Between each lifting hook of a transformer and the 15 mm tank wall goes a piece that spreads the hook's force, so that the wall isn't loaded along one narrow line. The hook is a 35 mm thick plate, standing upright on this piece over 203 mm, starting at the underside of the tank's rim. A sling pulls it upward with up to 38 kN at 64 mm from the wall. Below the hook, the same piece must offer a flat place for a glued sign, 96 mm wide and 44 mm high. The hooks sit 678 mm either side of the tank's middle, on both long sides, in the open air. Yearly need: 600.

The pull acts 64 mm out from the wall, so besides the 38 kN there is a moment of 38 × 0.064 = 2.4 kN·m, which tries to tear the hook's lower end off. Welded straight to the wall, the hook would press and pull on a strip only 35 mm wide. A flat plate under it spreads this to 100 mm.

I laser-cut it from 12 mm S235 and paint it after welding.

It is 266 mm high. The hook takes the upper 203 mm; the rest holds the 44 mm sign, with 2 mm below it and 17 mm above it for the hook's weld. The 100 mm width leaves 2 mm beside the sign.

The sides and the lower edge give 2 × 266 + 100 = 632 mm of weld to the wall. The upward pull alone is then 38,000/632 = 60 N per millimetre. The corners have a 6 mm radius.

The model, in FreeCAD:

```python
"""Hook pad, drawn lying flat: on the tank, y points up and z away from the wall.

The origin is the middle of the face on the wall, 133 mm below the underside of the rim.
"""

import FreeCAD as App
import Part
from FreeCAD import Vector

HOOK_PAD = (100, 266, 12)
RADIUS = 6

wide, high, thick = HOOK_PAD
pad = Part.makeBox(wide, high, thick, Vector(-wide / 2, -high / 2, 0))

# the four upright corner edges
corners = [
    e for e in pad.Edges
    if e.BoundBox.ZLength > thick / 2
]
result = pad.makeFillet(RADIUS, corners)
Part.show(result)
```
